Under a robot's lift screw sits a bearing block that takes all the lifting force. It must stand clear of the base plate, because the motor coupling turns in between. Two of these parts hold it up.

- The gap from the base plate's top to the block's underside is 47 mm.
- An M6 screw runs down through block and part into the plate, 28 mm to each side of the screw's axis. It may be tightened to 9 kN.
- The coupling is 25 mm in diameter, on that same axis.
- The lift pushes down with up to 800 N on the pair.
- The block must end up square to the lift screw.
- Two are needed a year.

A plain sleeve round each screw is enough, turned from 6061-T6 bar: 14 mm outside, 6.6 mm bore, 47 mm long, with 0.4 mm broken edges.

The screw's own clamping force is the real load, not the lift. On the end faces, inside the broken edges, π/4 x (13.2² - 6.6²) = 103 mm² are left. There 9 kN makes 88 MPa, and the lift's 400 N a post adds about 4. Aluminium carries that with room to spare. At 14 mm the sleeve also keeps 8.5 mm from the coupling.

What matters is that the two are equally long, since any difference tilts the block and with it the lift screw. So I turn both in one run against the same stop, with each end faced square.

CAD program (FreeCAD, mm):

```python
"""Thrust post."""

import FreeCAD as App
import Part
from FreeCAD import Vector

CLEAR = {2: 2.4, 2.5: 2.9, 3: 3.4, 4: 4.5, 5: 5.5, 6: 6.6, 8: 9}  # ISO 273 medium
SLEEVE_EDGE = 0.4
DECK_Z = 432
DECK_T = 4
FOOT_Z = DECK_Z + DECK_T
FOOT_T = 12
FOOT_TOP = FOOT_Z + FOOT_T
THRUST_Z = 495


def ring(outside, bore, length, edge=SLEEVE_EDGE):
    """A sleeve with broken outer edges."""
    body = Part.makeCylinder(outside / 2, length)
    rims = [e for e in body.Edges if isinstance(e.Curve, Part.Circle)]
    body = body.makeChamfer(edge, rims)
    return body.cut(Part.makeCylinder(bore / 2, length + 2, Vector(0, 0, -1)))


outside = 14
bore = CLEAR[6]
length = THRUST_Z - FOOT_TOP

sleeve = ring(outside, bore, length)

result = sleeve
Part.show(result)
```
